- One of four feet under a 7 kg floor mirror; each post has one in front and one behind.
- Datum: post axis and floor.
- The post's face is 19 mm from the axis, and its lower end 141 mm up.
- In that face is a dovetail slot, open below: 9 mm deep, 15 mm wide at its floor and 10.5 mm at the face, flanks at 76°. It narrows upward by 1.5° a side and ends round, its end's centre 79 mm up the slot.
- A knob 35 mm across screws up under the post and must press on the foot before it meets the post.
- Load: 117 N upward at the toe.
- Reach: at most 275 mm from the axis.
- Fitted at home, without tools or glue; any foot must fit any post.
- 80,000 a year.

The toe wants to lever the root out of the post, so the root should be tall. I make it 91 mm, with the toe 249 mm out. The moment is 117 × 0.23 = 27 N m, and the tail is pulled with roughly 440 N.

The foot is an S-curve routed from 18 mm beech with the grain along it. The neck is about 42 mm deep and sees around 3.5 MPa.

The tail follows the slot with 0.1 mm of play on each flank and is 8.5 mm deep, so it never binds on the slot's floor. Its round nose meets the slot's end, which carries the weight and sets the height. The root stands 0.3 mm below the post's end, where the knob can clamp it.

The tail stays free of paint. Upper edges are rounded to 6 mm, lower ones just eased.

The model, in CadQuery:

```python
"""Foot. Lies flat: x is the reach from the post's axis, y the height."""

import math
import cadquery as cq

BLOCK = 38
POST_Z = 141
FOOT_T, FOOT_ROUND, EASE_R, ROOT_TOP, TOE, HEEL = 18, 6, 1.5, 232, 249, 217
ROOT_Z = POST_Z - 0.3  # the root stands proud of the post's end, so that the finial clamps it
FOOT_UPPER = [(BLOCK / 2, ROOT_TOP), [(51, 206), (77, 170)], (150, 86), (185, 66), (TOE, 0)]
FOOT_LOWER = [(BLOCK / 2, ROOT_Z), [(56, 112), (90, 81)], (190, 18), (HEEL, 0)]
EDGE_SPLIT = 225  # x + y of a line that runs between the upper and the lower arcs
DOVETAIL_W, DOVETAIL_DEPTH, DOVETAIL_ANGLE = 15, 9, 76  # the slot, at its open end
DOVETAIL_L, DOVETAIL_TAPER = 79, 1.5  # it narrows upward by so many degrees a side, so the tail enters freely
TAIL_PLAY = 0.1  # on each flank
TAIL_L, TAIL_DEPTH = DOVETAIL_L + TAIL_PLAY, DOVETAIL_DEPTH - 0.5  # its nose seats on the slot's end, which sets the foot's height; clear of the floor
DOVETAIL_SLOPE = 1 / math.tan(math.radians(DOVETAIL_ANGLE))
DOVETAIL_NECK = DOVETAIL_W - 2 * DOVETAIL_DEPTH * DOVETAIL_SLOPE
TAIL_NECK = DOVETAIL_NECK - 2 * TAIL_PLAY


def below(rows):
    """All that lies under a run of arcs: the first through two points, the others on from the last arc to one point."""
    start, first, *rest = rows
    outline = cq.Workplane("XY").moveTo(*start).threePointArc(*first)
    for point in rest:
        outline = outline.tangentArcPoint(point, relative=False)
    return outline.lineTo(BLOCK / 2, 0).close().extrude(FOOT_T / 2, both=True)


def dovetail(neck, length, depth):
    """The tail. It runs up y from the post's lower end, and is sunk below the block's face."""
    # two flanks, width apart at the post's end, close in on a round end
    width = neck + 2 * depth * DOVETAIL_SLOPE
    taper = math.radians(DOVETAIL_TAPER)
    r = width / 2 * math.cos(taper) - length * math.sin(taper)
    x, y, mouth = length + r * math.sin(taper), r * math.cos(taper), width / 2 + depth * math.tan(taper)
    return (
        cq.Workplane("YZ", origin=(BLOCK / 2 - depth, POST_Z, 0))
        .moveTo(-depth, -mouth)
        .lineTo(x, -y)
        .threePointArc((length + r, 0), (x, y))
        .lineTo(-depth, mouth)
        .close()
        .extrude(depth, taper=90 - DOVETAIL_ANGLE)
        .cut(cq.Workplane("XY").box(2 * BLOCK, ROOT_Z, 2 * BLOCK, centered=(True, False, True)))
    )


foot = below(FOOT_UPPER).cut(below(FOOT_LOWER))
foot = foot.edges("%CIRCLE").filter(lambda e: e.Center().x + e.Center().y < EDGE_SPLIT).fillet(EASE_R)
foot = foot.edges("%CIRCLE").filter(lambda e: e.Center().x + e.Center().y > EDGE_SPLIT).fillet(FOOT_ROUND)

result = foot.union(dovetail(TAIL_NECK, TAIL_L, TAIL_DEPTH))
```
